An outdoor robot backs up to its dock and charges through two metal pads on its rear. This job is one pad.

The dock's sprung contact presses on the pad's middle, but the robot may park 20 mm to either side and 8 mm high or low. The pads' centres are 76 mm apart, and at least 10 mm must stay between them. Each passes 20 A, behind a 30 A fuse. The robot can lean on one pad with 130 N.

The pad is let 5 mm into a plastic wall 8 mm thick and must stand at least 4 mm proud of it. The 3 mm of wall left behind it has a 22 mm hole at the pad's middle for the lead's terminal, and a 4.5 mm hole 22 mm to either side for M4 screws 8 mm long on 0.8 mm washers. It is held and connected from behind only. The lead ends in a ring terminal for M5; with its washers it is 3.2 mm thick, under a screw 8 mm long. Rain reaches the front. Make 200 a year.

Parking scatter sets the face. 60 x 24 mm leaves 10 mm beyond the sideways error and 4 mm beyond the height error, so a sprung tip up to 8 mm wide still lands fully on metal. With centres 76 mm apart, 16 mm stay between the pads.

The thickness is 10 mm: 5 in the wall and 5 proud. It also gives depth for blind threads from behind, so the contact face has no holes to catch the tip or let water through. Two M4 threads, 6 mm deep and 22 mm either side of the middle, hold the pad. An M5 thread in the centre clamps the lead's terminal straight on the metal, so the current doesn't depend on the holding screws. It is 6.5 mm deep, and the screw uses 4.8.

Brass C360 conducts well and taps cleanly. The pad is sawn from flat bar, drilled and tapped, tumbled to take off its sharp edges, then nickel plated against the weather.

CAD program (build123d, mm):

```python
"""Charging contact. Two screws hold it; a third clamps its lead's lug straight on the brass"""

from build123d import *

PITCH = {2: 0.4, 2.5: 0.45, 3: 0.5, 4: 0.7, 5: 0.8, 6: 1, 8: 1.25, 12: 1.75}


def grid(xs, ys):
    return [(x, y) for x in xs for y in ys]


def both(size, middle=0):
    return middle - size, middle + size


CONTACT = (60, 24, 10)
CONTACT_SCREW = 22
TERMINAL_TAP = 6.5
UP = (Align.CENTER, Align.CENTER, Align.MIN)
DOWN = (Align.CENTER, Align.CENTER, Align.MAX)
CUT = Mode.SUBTRACT


def frame(origin, z, x):
    return Location(Plane(origin, x_dir=x, z_dir=z))


def on_z(z, points, way=1):
    """Places at points (x, y) of a level face that looks up (1) or down (-1)."""
    return [frame((x, y, z), (0, 0, way), (1, 0, 0)) for x, y in points]


def drill(places, d, depth):
    with Locations(*places):
        Cylinder(d / 2, depth, align=DOWN, mode=CUT)


def tap(places, m, depth, runout=None):
    """A blind thread, with its core hole two pitches deeper unless given."""
    drill(places, m, depth)
    drill(places, m - PITCH[m], depth + (runout or 2 * PITCH[m]))


with BuildPart() as contact:
    Box(*CONTACT, align=UP)
    tap(on_z(0, grid(both(CONTACT_SCREW), (0,)), -1), 4, 6)
    tap(on_z(0, [(0, 0)], -1), 5, TERMINAL_TAP)

result = contact.part
```
